Design the back, side walls and door jambs of a 400 V outdoor cabinet. Floor with sill and roof with header are separate sheets. Datum: centre line, underside, jamb front.

- Cabinet: 1,000 wide, 400 deep, 1,090 high including the 2 mm roof on top.
- Door: 910 × 980, centred 560 up, lapping the opening by 9. Its inner face is 20 in front of the jambs and carries a 6 mm sponge strip.
- Two uprights behind: 11 mm holes at ±470, heights 80, 280, 545, 940.
- Switch panel, 880 wide, entering by the door: M8 at ±426, heights 180, 760.
- Four 400 V bars, 30 × 5 flat, through the back at ±50 and ±150, height 892.5. Their insulating plate, 420 × 64, has M6 at ±195.
- Grommets for 50 mm holes: back, ±415, height 1,020.
- M20 entries: back, +345, height 990; left wall, 170 behind the front, height 1,040.

About 110 kg equipped. IP34, −45 to +40 °C. 300 a year.

One 2 mm sheet of DC01 makes the back, both sides and both jambs. All four upright corners are folds, so there is no seam there to weld or to leak. The sheet is laser-cut with its holes and bent six times, from the rain lips inwards; the open front lets the brake's tool out.

The jambs leave 892 mm clear, so the 880 mm panel passes with 6 mm on each side. Each jamb ends in a lip that stands out 16 mm and presses 2 mm into the door's sponge strip. Water that gets behind the door's edge runs down outside the lip. Above and below the opening the jambs are cut back for the header and sill.

The four bars share one window, 360 × 40. That leaves 15 mm of air from bar to steel, and the insulating plate covers the rest.

The weight pulls the top pair of upright bolts with about 110 × 9.81 × 200/860 = 251 N, which is little for 2 mm sheet. The body is 1,088 mm high, so the roof lies on its edge. It is painted after welding.

The part in FreeCAD (millimetres):

```python
"""LV body."""

import FreeCAD as App
import Part
from FreeCAD import Vector

RIGHT, BACK, UP = Vector(1, 0, 0), Vector(0, 1, 0), Vector(0, 0, 1)
SIDES = (-1, 1)
SHEET = 2
CLEAR = {3: 3.4, 4: 4.5, 5: 5.5, 6: 6.6, 8: 9, 10: 11, 12: 13.5, 16: 17.5}
HALF = 500
LV_Z, LV_H, LV_D = 300, 1090, 400
FIX_X = 470
LV_FIX_Z = (380, 845, 1240)
LV_BOND_Z = 580
DOOR_W = 910
LV_DOOR_H = 980
LV_DOOR_Z = 860
LAP, LIP = 9, 16  # the door's lap over the opening, and the rain lip's stand-out
OPENING, JAMB = DOOR_W / 2 - LAP, DOOR_W / 2 - LAP + 2 * SHEET
SMALL_GLAND_HOLE = 20.3
GROMMET_HOLE = 50
DOOR_GLAND = (345, 1290)
SENSOR = (170, 1340)
CONDUIT_X = 415
CONDUIT_Z = 1320
PANEL_FIX = [(s * 426, z) for s in SIDES for z in (480, 1060)]
FEED_Z = 1192.5
BAR_PLATE_FIX = 390
BAR_WINDOW = (360, 40)


def about(width, middle=0):
    return middle - width / 2, middle + width / 2


def block(xs, ys, zs):
    return Part.makeBox(*(b - a for a, b in (xs, ys, zs)), Vector(xs[0], ys[0], zs[0]))


def holes(d, points, way=UP, reach=15):
    """Round holes that run this far to both sides of each point."""
    return [Part.makeCylinder(d / 2, 2 * reach, Vector(*point) - way * reach, way) for point in points]


def folded(line, t, r=None):
    """The section of a bent sheet: the metal lies left of the line, and its bends have the inside radius r."""
    points, r = [Vector(x, y, 0) for x, y in line], r or t
    ways = [(b - a).normalize() for a, b in zip(points, points[1:])]
    lefts = [UP.cross(way) for way in ways]
    start, end = [Part.makeLine(p, p + left * t) for p, left in ((points[0], lefts[0]), (points[-1], lefts[-1]))]
    skins = []
    for skin in (0, t):
        edges = []
        here = points[0] + lefts[0] * skin
        for corner, a, b in zip(points[1:], lefts, lefts[1:]):
            reach = r + t if a.cross(b).z > 0 else -r
            centre = corner + (a + b) * (reach / (1 + a.dot(b)))
            arc = [centre + n * (skin - reach) for n in (a, (a + b).normalize(), b)]
            edges += [Part.makeLine(here, arc[0]), Part.Arc(*arc).toShape()]
            here = arc[2]
        edges.append(Part.makeLine(here, points[-1] + lefts[-1] * skin))
        skins.append(edges)
    return Part.Face(Part.Wire(skins[0] + [end] + skins[1][::-1] + [start]))


def wrap(deep, high, door_z, door_h):
    """Back, sides and jambs, with a rain lip along each side of the opening."""
    half = [(OPENING, -LIP), (OPENING, SHEET), (HALF - SHEET, SHEET), (HALF - SHEET, deep - SHEET)]
    sheet = folded([(-x, y) for x, y in half] + half[::-1], SHEET).extrude(UP * high)
    sill, head = about(door_h - 2 * LAP + 4 * SHEET, door_z)
    return sheet.cut([block(about(2 * JAMB), (-LIP, SHEET), zs) for zs in ((0, sill), (head, high))])


body = wrap(LV_D, LV_H - SHEET, LV_DOOR_Z - LV_Z, LV_DOOR_H)
cuts = []
for d, places in (
    (CLEAR[10], [(s * FIX_X, z) for s in SIDES for z in (*LV_FIX_Z, LV_BOND_Z)]),
    (CLEAR[8], PANEL_FIX),
    (CLEAR[6], [(x, FEED_Z) for x in about(BAR_PLATE_FIX)]),
    (GROMMET_HOLE, [(s * CONDUIT_X, CONDUIT_Z) for s in SIDES]),
    (SMALL_GLAND_HOLE, [DOOR_GLAND]),
):
    cuts += holes(d, [(x, LV_D, z - LV_Z) for x, z in places], BACK)
cuts.append(block(about(BAR_WINDOW[0]), about(10, LV_D), about(BAR_WINDOW[1], FEED_Z - LV_Z)))
cuts += holes(SMALL_GLAND_HOLE, [(-HALF, SENSOR[0], SENSOR[1] - LV_Z)], RIGHT)

result = body.cut(cuts)
Part.show(result)
```
